- Closes one side of the space under a field robot's deck, where a V-belt runs, between two wheel wells.
- Datum: the deck's centre on the ground; x out to this side, z up, mm.
- Top: welded under the deck plate at z = 272. The plate's edge is an arc of radius 455 about the z axis.
- Ends: welded to upright wheel-well walls, whose faces toward the deck are cylinders of radius 240.5 about (450, ±450).
- Must reach down to z = 120 or lower, but stay above z = 85, as plants pass below.
- Must stay inside x = 570.
- Openings for air: at least 25 cm² in all.
- Mud, rain and thrown clods; hands touch its lower edge.
- 20 a year.

The skirt has to follow a curved deck edge and meet two round walls, yet 20 a year should need no tool. I cut it by laser from 2.5 mm S235 and roll it to a single radius.

It leans out by 20°, from x = 455 under the deck to about 516 at its foot. A leaning cylinder is cut by the deck's plane in an ellipse, whose radius at the middle is the rolled radius times cos 20°. Rolled to 482 outside, it gives 453 there, so the top edge follows the 455 arc closely enough to weld.

The lower edge lies at z = 105. The ends are cut to the wheel-well cylinders. Two slots of 130 by 12 give 30 cm² for air. The lower edge, the slots and the free outer edges are rounded to 0.5 for hands; the welded edges stay square.

CAD program (CadQuery, mm):

```python
"""Side skirt."""

import math
import cadquery as cq

TRACK = 900  # also the wheelbase
EDGE_BREAK = 0.5  # the cut edges that a hand meets are brushed to this radius on pieces too large to tumble
DECK_Z, DECK_T = 275, 3
SKIRT_Z, SKIRT_T = 105, 2.5
DECK_SIDE_R, SCALLOP_R = 455, 238
FLARE, FLARE_R = 20, 482  # the side skirts lean out, rolled to this radius
VENT = (130, 12, 160, 95)  # slots in the side skirts: length, height, z, y
WELL_FLOOR_Z = 236


def sind(angle):
    return math.sin(math.radians(angle))


def cosd(angle):
    return math.cos(math.radians(angle))


SKIRT_TOP = DECK_Z - DECK_T


def flare_plane():
    """Its z is the axis that the skirt on +x is rolled about."""
    out = cq.Vector(cosd(FLARE), 0, sind(FLARE))
    return cq.Plane(
        origin=cq.Vector(DECK_SIDE_R, 0, SKIRT_TOP) - out * FLARE_R,
        xDir=out * -1,
        normal=(-sind(FLARE), 0, cosd(FLARE)),
    )


def off_the_seams(edge):
    """A skirt's lower edge and vents, and its outer edges below the deck; the others are welded."""
    if edge.Length() < 2 * SKIRT_T:  # across the sheet
        return False
    low = edge.BoundingBox().zmax < WELL_FLOOR_Z - SKIRT_T
    middle = flare_plane().toLocalCoords(edge.positionAt(0.5))
    outer = math.hypot(middle.x, middle.y) > FLARE_R - SKIRT_T / 2
    return low or (edge.Center().z < SKIRT_TOP - 2 * SKIRT_T and outer)


length, height, z, y = VENT
inner_top = SKIRT_TOP - SKIRT_T * sind(FLARE)

wheels = (
    cq.Workplane("XY")
    .pushPoints([(TRACK / 2, -TRACK / 2), (TRACK / 2, TRACK / 2)])
    .circle(SCALLOP_R + SKIRT_T)
    .extrude(2 * DECK_Z)
)
vents = (
    cq.Workplane("YZ")
    .workplane(offset=400)
    .pushPoints([(-y, z), (y, z)])
    .slot2D(length, height)
    .extrude(200)
)

# The room inside the skirt
room = (
    cq.Workplane(flare_plane())
    .cylinder(1200, FLARE_R - SKIRT_T)
    .intersect(
        cq.Workplane("XY", origin=(0, 0, SKIRT_Z)).box(
            600, 600, inner_top - SKIRT_Z, centered=(False, True, False)
        )
    )
    .cut(wheels)
    .cut(vents)
)

skirt = cq.Workplane(obj=room.faces(">X").val().thicken(SKIRT_T))

result = skirt.edges().filter(off_the_seams).fillet(EDGE_BREAK)
```
